A robot's rotary drive reads its output angle at the rear, from a magnetic disc that turns with a central cable tube. Design the piece that joins disc, tube and rear bearing.

Distances run backward from the disc's front face.
- Disc: 34.5 outside, 20 bore, from 0 to 2. Its sensor board lies 1.4 in front, so the disc's place along the axis matters.
- Tube: 14 outside, 12 bore; it ends at 6, faced to length.
- Bearing: 20 bore, from 3 to 7. It sits in the drive's cover and comes off with it.
- A fixed wall with a 13 mm hole lies at 7.3.
- Cable plugs pass the full 12 mm bore.
- Speed up to 260 rpm; no load but the disc.
- The board must be changeable, so disc and hub must come off the tube and go back to the same depth. Their angle is free, as the drive is then held at its zero and learns it anew.

1,500 a year.

Everything here is round and concentric, so I turn it from 6061 bar. It carries almost no torque, and aluminium is strong enough bare.

The tube's faced end sets the depth. The bore is 14.03 and stops on a 1 mm lip, so the hub always returns to the same depth and the disc keeps its 1.4 mm gap. Nothing keeps its angle on the round tube, so after each refit the drive must learn its zero again before it moves the robot. The lip's own bore is 12, which leaves the plugs' way open.

The disc is bonded on a 19.95 seat against a thin collar, 22 across and 0.7 thick. Behind the collar a 19.99 journal slides in the bearing. The collar stands 0.3 mm off the bearing, so the bearing never pushes the disc toward the board.

To release the hub I use one M2 set screw, tapped radially through the journal. The wall is 3 mm and the screw 2.5 long, so it sits below the surface and the bearing passes over it. It is reached once the cover is off.

The model, in OpenSCAD:

```openscad
// R86 encoder hub. Carries the output's disc against a collar, and slides in the tail bearing. With the cover off, its set screw frees it, and so the board.
// The disc's front face lies at z = -51, and backward is toward -z.

$fn = 96;
eps = 0.01;

tube = [14, 12];
board_seat = -48;
tail = [20, 27, 4];  // 6704

BOARD = 1.6;
DISC = 2;        // an encoder disc's thickness
DISC_GAP = 1.4;  // how far it stands off the board
COLLAR = 0.7;    // of the output's encoder hub
FLOAT = 0.3;     // its end play
HUB_STOP = 1;    // the lip that stops on the tube
HUB_SCREW = 2;   // its set screw
SEAT = 0.01;
SLIP = 0.03;
GLUE = 0.05;

// Of the output's encoder disc.
disc_front = board_seat - BOARD - DISC_GAP;

// Of the bearing that carries the encoder hub, and with it the rear end of the cable tube.
tail_back = disc_front - DISC - COLLAR - FLOAT - tail[2];

d = tail[0];


// Revolves (diameter, z) corners about z.
module turned(profile) {
    rotate_extrude()
        polygon([for (p = profile) [p[0] / 2, p[1]]]);
}


module encoder_hub_body() {
    front = disc_front;
    end = tail_back;
    seat = front - DISC;
    collar = front - DISC - COLLAR;
    bore = tube[0] + SLIP;
    turned([
        [d - 0.6, front], [d - GLUE, front - 0.3], [d - GLUE, seat],
        [d + 2, seat], [d + 2, collar],
        [d - SEAT, collar], [d - SEAT, end + 0.3], [d - 0.6, end],
        [tube[1] + 0.6, end], [tube[1], end + 0.3], [tube[1], end + HUB_STOP],
        [bore, end + HUB_STOP], [bore, front - 0.3], [bore + 0.6, front]
    ]);
}


// It faces away from the board's plugs, so that a key reaches it.
module hub_screw(r, depth) {
    translate([0, r + eps, tail_back + HUB_STOP + 1.5])
        rotate([90, 0, 0])
            cylinder(d = HUB_SCREW, h = depth + eps);
}


difference() {
    encoder_hub_body();
    hub_screw(d / 2, (d - tube[0]) / 2 + 0.3);
}
```
